A moulded end link sits in a steel channel and can twist on its two screws when the chain is bent hard. A stop on the channel's floor must prevent that. Positions in mm: x along the trunking from the joint plane, y backward, z from the centre line.

- Channel: 0.8 steel, floor face at y = 15.2, ending at x = 118.5.
- The link's three webs, about 3.3 wide, near z = -14, -1 and 16, stand on the floor and can be notched over the stop.
- Load: about 420 N along x, either way, as an estimate.
- Silicone-insulated cores pass in front; stay behind y = 13.2 and leave nothing sharp.
- Room: x = 104 to 118, z within ±27.
- Indoor air, 10,000 a year.

A plain bar across the floor is enough, because the webs can straddle it and push on either long edge. It is 38 x 8 x 1.5 mm, blanked from galvanised steel in one stroke and spot-welded to the channel, which is also steel.

The length covers all three webs. The thickness settles the pressure on the plastic: 420 N / (3 x 3.3 x 1.5 mm) = 28 MPa, which conditioned nylon can bear. At 1 mm it would be 42 MPa, close to yield. At 1.5 mm the front face lies at y = 13.7, behind the limit set by the cores.

The 8 mm width, from x = 109 to 117, leaves flat room for two welds. The corners have a 1 mm radius, and the blank is tumbled to take the burr off edges that face the insulation. It is painted together with the channel after welding.

The part in FreeCAD (millimetres):

```python
"""Anchor bar."""

import FreeCAD as App
import Part
from FreeCAD import Vector

THICK = 20
DEPTH = 27.5
FRONT = -THICK / 2
CHANNEL_T = 0.8
STRAP_R = 1
BACK_STRAP_T = 1.5
BACK_Y = FRONT + DEPTH - BACK_STRAP_T   # outside of the trough
FLOOR_Y = BACK_Y - CHANNEL_T
ANCHOR_X, ANCHOR_Y, ANCHOR_Z = (109, 117), (FLOOR_Y - BACK_STRAP_T, FLOOR_Y), 19     # bar on the floor, which keeps the end link from twisting at the bend stop


def size(span):
    return abs(span[1] - span[0])


bar = Part.makeBox(size(ANCHOR_X), size(ANCHOR_Y), 2 * ANCHOR_Z,
                   Vector(ANCHOR_X[0], ANCHOR_Y[0], -ANCHOR_Z))
corners = [e for e in bar.Edges if e.BoundBox.YLength > size(ANCHOR_Y) / 2]
bar = bar.makeFillet(STRAP_R, corners)

result = bar
Part.show(result)
```
